A toy forklift's lifting shaft passes through a fixed eye on each side and carries a link at each end. Between eye and link a length of shaft lies bare, and this part covers it; a shoulder on the shaft already keeps the link off the eye. Measured outward from the eye's face, the link's inner face is at 5.8 mm. The shaft there is about 6.5 mm across, turns about 32° back and forth with the program, and carries only light side thrust. The part slides on before the link is pressed home and must never bind, as the forks sink by their own weight. With one on each side, 120,000 are needed a year.

It must never bind, so the collar is loose in every direction. It is 5.2 mm long in a 5.8 mm gap, and its bore widens from 6.8 to 7.0 mm over a 6.5 mm shaft. It can turn with the shaft or stand still.

The tube is 9.4 mm across, a wall of about 1.2 to 1.3 mm, which leaves a broad ring at each end to meet eye or link. A flange 11.8 mm across gives the fingers something to hold, with one notch 3.2 mm wide in its edge.

ABS is ample for so little thrust and can be moulded in a bright colour. The flange's widest face lies across the pull, so two plates form the part with a plain core through the bore.

The part in OpenSCAD (millimetres):

```openscad
// Collar.

$fn = 96;

eps = 0.01;

rim_r = 5.9;
rim_top = 4;
rim_round = 0.5;

// A rectangle from corner to corner.
module rectangle(x0, x1, y0, y1) {
    translate([x0, y0]) square([x1 - x0, y1 - y0]);
}

// A profile of (radius, z) revolved about the upright.
module turned(profile) {
    rotate_extrude() polygon(profile);
}

module collar() {
    difference() {
        turned(concat(
            [[3.4, 0], [4.7, 0], [4.7, 1.8], [rim_r, 2.2]],
            [for (i = [0 : 24])
                let (a = 90 * i / 24)
                [rim_r - rim_round + rim_round * cos(a),
                 rim_top - rim_round + rim_round * sin(a)]],
            [[4.7, rim_top], [4.65, 5.2], [3.5, 5.2]]
        ));
        rotate([0, 0, 125])
            translate([0, 0, -eps])
                linear_extrude(5.2 + 2 * eps)
                    rectangle(4.75, 7, -1.6, 1.6);
    }
}

collar();
```
